One link of a robot arm has a round opening, 48 mm across, through which its joint screws are tightened. Design the part that closes it against dust and a damp cloth, yet comes off for service. Inside stand two posts with M2.5 threads, 37 mm apart across the opening's centre. From their tops, the link's curved outside is about 6 mm higher at the middle and falls away toward two sides. The outside should run on across the opening without a step, as people work beside the arm. There is no load beyond a knock or a leaning hand. 1,000 are needed a year.

A stiff lid would need a separate gasket. I mould the cap in TPU and let its own rim seal: it is 48.4 mm across at the foot, so the opening squeezes it by 0.2 mm a side. One piece does both jobs, and it gives a little under a knock.

The face follows the link's curve, which a moulding gets at no extra cost. Face and rim are about 2.5 mm thick, so the cap cools evenly. The rim tapers by 1° outside and 2° inside to leave the mould.

Two bosses rest on the posts and set the height, so the face comes flush. Each is 3.5 mm thick and takes a countersunk M2.5 screw, whose head lies at the bottom of a small well, below the surface.

The part in build123d (millimetres):

```python
"""Large cap. Seals the way to a pitch joint's output screws, on the link's far side.
The origin is on the joint's axis, at its seam. z points out of the opening, and the posts' tops are at z = 17.5."""

import math
from dataclasses import dataclass
from functools import cache
from itertools import pairwise
from build123d import *
from build123d.topology.utils import BRepOffsetAPI_ThruSections as Loft

CUT = Mode.SUBTRACT
CLEAR = {2: 2.4, 2.5: 2.9, 3: 3.4, 4: 4.5, 5: 5.5}  # clearance holes
SUNK = 2.24  # a countersunk head, in thread diameters
SCREW = 2.5  # thread of the board, cap and cover screws
COLLAR = 1.2
SHIM = 2
BEARING_W = 5
STATOR_STEP = 1.5
FLOAT = 0.3
SPACER = 4


@dataclass(frozen=True)
class Drive:
    """A drive board, and where its wires end."""
    name: str
    d: float
    pcd: float  # three screws hold the board and the brake
    harness: float  # across the loose leads that come to it: 0.5 mm2 for each plug contact, and the CAN pair
    bus_in: tuple
    bus_out: tuple
    phases: tuple
    coil: tuple


HEAVY = Drive("Heavy drive board", 52, 44, 4.5, (-18, 0), (0.5, 22.5), (-1, -17), (18.5, 13.5))


@dataclass(frozen=True)
class Size:
    """One of the three joint sizes."""
    name: str
    d: float  # outside of the link
    lip: float  # seam to band
    band: float  # band's width
    count: int  # link screws under a band, and clamp screws
    screw: float  # thread of the link screws
    clamp: tuple  # clamp screws: thread, length, circle
    drive: tuple  # output screws and pins: diameter, circle
    boss: float  # gear's bearing
    out: float  # gear's output
    gear_end: float  # seam to the back of the gear
    body: float  # motor housing
    stator: float
    rotor: float
    seat: float  # rotor's bore
    stack: float  # stator's length
    brake: float  # brake's length
    board: Drive
    board_screw: float  # length
    torques: tuple  # N m: gear rated, gear at its peak, motor continuous, brake

    bore = property(lambda s: s.d - 6)
    gear = property(lambda s: s.d - 9)
    rim = property(lambda s: s.d - 0.4)
    gear_seat = property(lambda s: s.stator + 1)
    opening = property(lambda s: s.out + 4)
    brake_d = property(lambda s: s.board.pcd + 6)
    screw_z = property(lambda s: s.lip + s.band / 2)
    gear_z = property(lambda s: -s.gear_end - 1)
    collar_z = property(lambda s: s.gear_z - FLOAT)
    wall_z = property(lambda s: s.gear_z - 0.5 - s.stack - STATOR_STEP)
    brake_z = property(lambda s: s.wall_z - BEARING_W)
    spacer_z = property(lambda s: s.brake_z - s.brake)
    board_z = property(lambda s: s.spacer_z - SPACER)


LARGE = Size("Large", 78, 3.5, 7, 12, 2.5, (3, 25, 62), (4, 34), 54, 44, 25, 58, 54, 33, 24, 22, 11.5, HEAVY, 22, (50, 100, 0.7, 0.6))
MEDIUM = Size("Medium", 68, 3, 6, 12, 2, (2.5, 20, 53), (3, 28), 46, 37, 21, 49, 45, 27, 20, 19, 9, HEAVY, 20, (30, 60, 0.4, 0.32))
FLOOR = 5.5
STOCK = 1.5
CAP = 2.5
CAP_BOSS = 3.5
CAP_SEAL = 0.2


@dataclass(frozen=True)
class Link:
    """Each row is a hoop round the link: x, z of its inner, widest and outer point, and its half width."""
    roll: Size
    pitch: Size
    length: float  # roll seam to pitch axis
    seam: float  # roll axis to pitch seam
    rows: tuple
    post: float = 0  # standoffs under a tube link's cap
    waist: tuple = ()  # the core narrows in the neck and leaves two solid cheeks: by what share, at what z, fading over what length

    cap_z = property(lambda link: SHIM + FLOOR + link.post)


SHOULDER = Link(LARGE, LARGE, 101.5, 20.5, (
    (4, 60.5, -29, 101.5, -48.5, 140.5, 39), (1, 56.5, -46.5, 101.5, -61, 140.5, 39), (0, 51, -57, 100, -68.5, 128.5, 39),
    (2, 45, -56.5, 83.5, -70, 88.5, 35), (5.5, 40.5, -34.5, 58, -56.5, 59, 25), (10.5, 37, -25.5, 46, -50.5, 46, 23.5),
    (17.5, 34.5, -17, 36.5, -45, 34, 28), (37, 28.5, 1.5, 26, -41, 22.5, 38)))
UPPER_ARM = Link(MEDIUM, LARGE, 151.5, SHOULDER.seam, (
    (23.5, 39, 33, 0, 40, -39, 39), (24.5, 41, 35, 7, 44, -24.5, 36.5), (24.5, 45, 34, 23.5, 44, 10.5, 30.5),
    (20.5, 52.5, 33, 51, 44, 56.5, 24), (0, 56.5, 14, 71.5, 36, 79, 26.5), (-30, 60, 2.5, 88, 34, 94, 32),
    (-32.5, 84, 0, 106, 33.5, 110, 33)), 10, (0.4, 42, 20))


def drafted(d, z0, z1, angle, mode=Mode.ADD):
    """A disc that is d across at z0 and narrows upward by that angle a side."""
    with Locations((0, 0, (z0 + z1) / 2)):
        Cone(d / 2, d / 2 - (z1 - z0) * math.tan(math.radians(angle)), z1 - z0, mode=mode)


def sunk_hole(d, depth):
    """For a countersunk screw whose head lies flush at z = 0."""
    CounterSinkHole(CLEAR[d] / 2, SUNK * d / 2, depth, 90)


def circle(pcd, count, z=0.0, start=0.0):
    return [Rot(0, 0, start + 360 * k / count) * Pos(pcd / 2, 0, z) for k in range(count)]


def hoops(link):
    """A link's rows between its two round mouths, from the pitch joint to the roll joint."""
    r, p, x, z = link.roll.d / 2, link.pitch.d / 2, link.seam, link.length
    if link.post:
        start = [(x + SHIM - STOCK + a, p, x + SHIM - STOCK + b, 0, x + SHIM - STOCK + b, -p, p) for a, b in ((0, 0), (1, 2))]
        return [*start, *link.rows, *((-r, h, 0, h, r, h, r) for h in (z - 24, z - 12, z - COLLAR + STOCK))]
    start = [(a, z - p, a, z, a, z + p, p) for a in (x - COLLAR + STOCK, x - 6, x - 12)]
    return [*start, *link.rows, *((r, h, 0, h, -r, h, r) for h in (13, 6.5, COLLAR - STOCK))]


@cache
def skin(link, wall=0.0, count=32):
    """The solid that flows through a link's hoops or, with a wall, the room inside it."""
    rows = hoops(link)
    for _ in range(2):  # round the corners between the rows
        cuts = [[a + (b - a) * f for a, b in zip(p, q)] for p, q in pairwise(rows) for f in (0.25, 0.75)]
        rows = [rows[0], *cuts[1:-1], rows[-1]]

    def point(row, k):
        inner, widest, outer = (Vector(row[i], 0, row[i + 1]) for i in (0, 2, 4))
        turn = math.tau * (k / count + 1 / 8)
        c = math.cos(turn)
        return widest + (outer - widest) * c + (inner + outer - widest * 2) * min(c, 0) ** 2 + Vector(0, row[6] * math.sin(turn), 0)

    def inside(i, k):
        along = point(rows[min(i + 1, len(rows) - 1)], k) - point(rows[max(i - 1, 0)], k)
        around = point(rows[i], k + 0.5) - point(rows[i], k - 0.5)
        spot = point(rows[i], k) + along.cross(around).normalized() * wall
        if wall and link.waist:
            share, z, fade = link.waist
            spot.Y *= 1 - share * math.exp(-((spot.Z - z) / fade) ** 2)
        return spot

    loft = Loft(True)
    loft.CheckCompatibility(False)  # the hoops keep their starting points, so the skin doesn't twist
    loft.SetParType(loft.ParType().Approx_IsoParametric)
    for i in range(len(rows)):
        hoop = Edge.make_spline([inside(i, k) for k in range(count)], periodic=True, parameters=list(range(count + 1)))
        loft.AddWire(Wire([hoop]).wrapped)
    return Solid(loft.Shape())


def pitch_seam(link):
    return Pos(link.seam, 0, 0 if link.post else link.length) * Rot(0, 90, 0)


def cap_posts(s):
    return circle(s.drive[1] + 3, 2, 0, 90)


@cache
def cap_body(link):
    """A cap before it is hollowed. Its face goes on from the link's skin, and its rim is squeezed in the opening."""
    s, z = link.pitch, link.cap_z
    with BuildPart() as part:
        drafted(s.opening + 2 * CAP_SEAL, z, z + 10, 1)
        add(pitch_seam(link).inverse() * skin(link), mode=Mode.INTERSECT)
        with Locations(*[Pos(0, 0, z + CAP_BOSS) * p for p in cap_posts(s)]):
            sunk_hole(SCREW, CAP_BOSS)
            drafted(SUNK * SCREW, 0, 5, -2, CUT)
    return part.part


@cache
def cap_room(link):
    s, z = link.pitch, link.cap_z
    with BuildPart() as part:
        drafted(s.opening - 2 * CAP, z, z + 10, 2)
        add(Pos(0, 0, -CAP) * pitch_seam(link).inverse() * skin(link), mode=Mode.INTERSECT)
        with Locations(*cap_posts(s)):
            drafted(SUNK * SCREW + CAP, z, z + 10, -2, CUT)
    return part.part


link = UPPER_ARM

with BuildPart() as part:
    add(cap_body(link))
    add(cap_room(link), mode=CUT)

result = part.part
```
